This connector joins a craft's side beam to the end of a cage tube; it is the only link at that corner.

Measure from the inner face of the beam's outer wall, toward the cage. An M6 bolt comes through that wall from outside, on the connector's axis. The beam is filled here by a solid fitting with a 16 mm reamed hole, from 0 to 28 mm. The beam's inner wall has a 16.5 mm hole. The cage tube, 15 mm outside and 13 mm inside, is coaxial and starts at 81 mm. The connector is fixed into it first; later the beam is pushed on.

In a 2 g landing the beam's centre, at 14 mm, carries 152 N across the axis. Side drag on the leg adds 30 N m. Together they bend the joint at the tube's end by about 40 N m. Wet surroundings; eight a year.

Everything on this part is round and on one axis, so I turn it from 6061 bar.

The large end is 15.95 mm across, a close sliding fit in the 16 mm hole. It butts on the beam's outer wall and has an M6 thread 17 mm deep for the bolt. It runs 79.5 mm, which leaves 1.5 mm before the tube, room for a 1.5 mm fillet at the shoulder.

The plug beyond is 12.9 mm across and 42 mm long. That leaves 0.1 mm on the diameter for adhesive in the tube.

The root of the plug decides the strength: 40 N m on 211 mm³ is 190 MPa, and 6061-T6 yields at 240. That is a modest margin, so the shoulder stays solid. An 8 mm bore right through it would raise the stress to 223 MPa. I drill only the last 25 mm of the tip, where the tube already shares the load.

The model, in CadQuery:

```python
"""Beam stub."""

import cadquery as cq

PITCH = {3: 0.5, 4: 0.7, 5: 0.8, 6: 1, 8: 1.25}
LEAD = 0.5  # lead-in chamfer
GLUE = 0.1  # bond line on a diameter
ROTOR_Y = 410
BEAM = 30
BOX_WALL = 1
TUBE_WALL = 1
CAGE_Y = 330
TUBE_D = 15
NODE_HALF = 13
STUB_D, STUB_PLUG, STUB_FILLET, STUB_THREAD, STUB_DRILL = 16, 42, 1.5, 17, 21
STUB_BORE, STUB_BORE_L = 8, 25  # solid at its shoulder
STUB_SEAT = STUB_D - 0.05
STUB_Y = ROTOR_Y + BEAM / 2 - BOX_WALL
STUB_L = STUB_Y - CAGE_Y - NODE_HALF - STUB_FILLET
STUB_PLUG_D = TUBE_D - 2 * TUBE_WALL - GLUE


def tapped(body, face, m, thread, drill):
    """Blind tapped hole that goes into the body from the middle of a face."""
    body = body.faces(face).workplane(origin=(0, 0, 0)).hole(m, thread)
    return body.faces(face).workplane(origin=(0, 0, 0)).hole(m - PITCH[m], drill)


stub = (
    cq.Workplane("XZ")
    .lineTo(STUB_SEAT / 2 - LEAD, 0)
    .lineTo(STUB_SEAT / 2, LEAD)
    .lineTo(STUB_SEAT / 2, STUB_L)
    .lineTo(STUB_PLUG_D / 2 + STUB_FILLET, STUB_L)
    .tangentArcPoint((STUB_PLUG_D / 2, STUB_L + STUB_FILLET), relative=False)
    .lineTo(STUB_PLUG_D / 2, STUB_L + STUB_PLUG - LEAD)
    .lineTo(STUB_PLUG_D / 2 - LEAD, STUB_L + STUB_PLUG)
    .lineTo(0, STUB_L + STUB_PLUG)
    .close()
    .revolve(360, (0, 0, 0), (0, 1, 0))
)
stub = tapped(stub, "<Z", 6, STUB_THREAD, STUB_DRILL)
stub = stub.faces(">Z").workplane(origin=(0, 0, 0)).hole(STUB_BORE, STUB_BORE_L)

result = stub
```
